An operator steers a hanging load with both hands and presses a button with each thumb. The bar is welded by its middle across a flat steel face, 76 mm wide in one place of use and 70 mm in the other. Grips 110 mm long, made for 25.4 mm tube, stand square to the bar with their axes 400 mm apart. A push-button valve with an M22 x 1.5 thread, 14 mm long, goes into the top of each grip. Two 4 mm air tubes per button must reach it protected. A hand may push with 300 N in any direction at a grip's top. Forty bars a year, used indoors.

Bending one tube gives bar and grips in a single piece, with a clear way inside for the air tubes. I use S235 tube of 25.4 x 2.4 mm. Its 20.6 mm bore is close to the core size of M22 x 1.5, so the ends can be tapped 18 mm deep without boring.

The bends have a 65 mm radius on the centre line, gentle enough for the air tubes. Above them 115 mm stays straight for the grips. The air tubes enter through 12 mm holes in the bar's upper wall, 70 mm from the middle and so well outside the weld.

Those holes are the weak section. A push of 300 N strains them most when it stands square to the line from the hole to the grip's top. That line runs 130 mm along the bar and 180 mm up, so the lever is 222 mm, and the bar is bent there to about 125 MPa, against a yield of 235. The tube is painted after welding.

The model, in OpenSCAD:

```openscad
// Handlebar.

$fn = 192;
eps = 0.01;

// tube and its wall; between the grips' axes; bend radius on the centre line; straight length above the bends
handle_d = 25.4;
handle_wall = 2.4;
handle_span = 400;
handle_r = 65;
handle_rise = 115;

// a clamp button lies under each thumb, and its leads run in the bar
button_thread = 22;
button_tapped = 18;
lead_hole = 12;
lead_hole_x = 70;

half = handle_span / 2;
top = handle_r + handle_rise;

module both_sides() {
    children();
    mirror([1, 0, 0]) children();
}

// solid rod of diameter d along the bar's centre line
module rod(d) {
    rotate([0, 90, 0])
        cylinder(d = d, h = 2 * (half - handle_r + eps), center = true);
    both_sides() {
        translate([half - handle_r, 0, handle_r])
            rotate([-90, 0, 0])
                rotate_extrude(angle = 90)
                    translate([handle_r, 0]) circle(d = d);
        translate([half, 0, handle_r - eps])
            cylinder(d = d, h = handle_rise + eps);
    }
}

difference() {
    rod(handle_d);
    rod(handle_d - 2 * handle_wall);
    both_sides() {
        translate([half, 0, top - button_tapped])
            cylinder(d = button_thread, h = button_tapped + eps);
        translate([lead_hole_x, 0, 0])
            cylinder(d = lead_hole, h = handle_d / 2 + eps);
    }
}
```
